A ring-shaped duct surrounds each propeller of an underwater vehicle, and four spokes per thruster join it to the aluminium nose piece; at seven thrusters that is 1,120 spokes a year. Measured from the propeller's axis, the nose piece offers a flat face at 17 mm and solid metal down to 11 mm. For each spoke the plastic duct has a pocket 4.5 mm wide, open toward the motor so that the duct slides on and off along the axis; its seat lies at 48.5 mm, with a 2.9 mm hole outward through 3.4 mm of wall. The duct must come off for service. Up to 33 N of thrust along the axis is shared by the four spokes, which stand in the propeller's stream in sea water.

A spoke in the stream should be slim, and this one also has to take a screw in its end. A 4 mm rod of cold-drawn 316 fits the duct's pocket with play and needs little turning.

It is 37.5 mm long. The inner 6 mm is bonded into the nose piece with epoxy, and a 0.3 mm chamfer helps it into the hole. The outer end has an M2.5 thread 6 mm deep, so one screw through the duct's wall holds each spoke and lets the duct come off. That leaves 0.75 mm of metal round the thread, enough for a small screw but no more.

If the duct took all the thrust, each rod would carry 33/4 = 8.3 N at 31.5 mm from its root: 260 N mm over 6.3 mm³ is 41 MPa. A hard knock on the duct's rim loads one rod far more and may bend it.

CAD program (CadQuery, mm):

```python
"""Duct rod."""

import cadquery as cq

PITCH = {2: 0.4, 2.5: 0.45, 3: 0.5, 4: 0.7, 5: 0.8, 6: 1, 8: 1.25, 10: 1.5}
ROD_D = 4
ROD_FROM = 11
ROD_TO = 48.5
ROD_TAP = 6
ROD_OUTSIDE = [(ROD_D / 2 - 0.3, ROD_FROM), (ROD_D / 2, ROD_FROM + 0.3), (ROD_D / 2, ROD_TO)]


def drilled(size, depth, pitch=None):
    """Full-diameter depth of the tap drill under a blind thread."""
    return round(depth + 1.6 * (pitch or PITCH[size]), 1)


def tapped(workplane, size, depth, pitch=None):
    """A blind thread below the workplane."""
    return workplane.cboreHole(size - (pitch or PITCH[size]), size, depth, drilled(size, depth, pitch))


rod = (
    cq.Workplane("XZ")
    .polyline([(0, ROD_FROM), *ROD_OUTSIDE, (0, ROD_TO)])
    .close()
    .revolve(360, (0, 0, 0), (0, 1, 0))
)
rod = tapped(rod.faces(">Z").workplane(origin=(0, 0, ROD_TO)), 2.5, ROD_TAP)

result = rod
```
